The nose of a small racing car, made as a watch stand for shop counters, needs a face that carries the grille and closes the front. Measured from the car's middle and the table, it covers two side walls, 15 to 20 mm out and 8.7 to 42 mm up, and the front edge of a 3 mm bonnet above them. A grille 29.7 × 20.5 mm, with ears 32.5 mm across and 6 mm high, passes through it, centred 27 mm up, and a 34 × 24 mm frame lies round it in front; both must find their own place. Headlamp tabs, 12.5 mm out and 39 to 42 mm up, can press forward on its back with about 55 N when a lamp is pushed; 300 are needed a year.

The plate only covers edges and enters no slot, so 2 mm acrylic will do. It is engraved and laser-cut in one set-up, which keeps grille and frame in line.

The opening follows the grille and its ears with 0.3 mm of play. Round it, a seat of 34.3 × 24.3 mm is engraved 0.3 mm deep, and the frame drops into it for cementing without a jig.

The outline is 40 mm wide and runs from 8.7 to 45 mm up, flush with the side walls and the top of the bonnet. A shallow arch in the lower edge and four engraved rivets are for looks.

The lamp tabs press 2.5 mm from the edge of the side walls, so the load goes almost straight into the cement there and along the bonnet. The strength of that joint is to be tested.

The part in FreeCAD (millimetres):

```python
"""Front plate."""

import FreeCAD as App
import Part
from FreeCAD import Vector

thin = 2
medium = 3
thick = 5
tab_play = 0.3
groove_w, groove_depth = 0.3, 0.3
well_w = 30
body_w = well_w + 2 * thick
bottom_z = 8.7
nose_z = 42
bonnet_z = nose_z + medium
arch_w, arch_h = 29.5, 1.4
plate_rivet_d, plate_rivet_in = 2, 1.8
grille_z = 27
frame_w, frame_h, frame_r = 34, 24, 1.5
window_h = 18.5
window_r = 1
grille_lap = 1
ear_w = 32.5
ear_h = 6


def centred_box(w, h, depth):
    return Part.makeBox(w, h, depth, Vector(-w / 2, -h / 2, 0))


def rounded_box(w, h, r, depth):
    box = centred_box(w, h, depth)
    upright = [e for e in box.Edges if e.BoundBox.ZLength > depth / 2]
    return box.makeFillet(r, upright)


def rings(places, d, top):
    """Ring grooves of middle diameter d, cut down from height top."""
    grooves = []
    for x, y in places:
        base = Vector(x, y, top - groove_depth)
        outer = Part.makeCylinder((d + groove_w) / 2, groove_depth, base)
        inner = Part.makeCylinder((d - groove_w) / 2, groove_depth, base)
        grooves.append(outer.cut(inner))
    return grooves


def end_plate(top_z):
    """An end plate, with a shallow arch between two feet."""
    half, foot = body_w / 2, arch_w / 2
    points = [(-half, bottom_z), (-foot, bottom_z), (arch_h - foot, bottom_z + arch_h), (foot - arch_h, bottom_z + arch_h),
              (foot, bottom_z), (half, bottom_z), (half, top_z), (-half, top_z)]
    outline = Part.makePolygon([Vector(x, y, 0) for x, y in points + points[:1]])
    return Part.Face(outline).extrude(Vector(0, 0, thin))


def corner_rivets(top_z, top):
    return rings([(side * (body_w / 2 - plate_rivet_in), z) for side in (-1, 1)
                  for z in (bottom_z + plate_rivet_in, top_z - plate_rivet_in)], plate_rivet_d, top)


def grille_shape(play=0):
    """The grille with its ears, or with play the opening that it lies in."""
    body = rounded_box(well_w - tab_play + play, window_h + 2 * grille_lap + play, window_r + play / 2, thin)
    ears = centred_box(ear_w + play, ear_h + play, thin)
    return body.fuse(ears).removeSplitter()


frame_seat = (frame_w + tab_play, frame_h + tab_play, frame_r + tab_play / 2)  # engraved; it locates the grille frame

plate = end_plate(bonnet_z)
plate = plate.cut(grille_shape(tab_play).translated(Vector(0, grille_z, 0)))
plate = plate.cut(rounded_box(*frame_seat, groove_depth).translated(Vector(0, grille_z, thin - groove_depth)))
for groove in corner_rivets(bonnet_z, thin):
    plate = plate.cut(groove)

result = plate.removeSplitter()
Part.show(result)
```
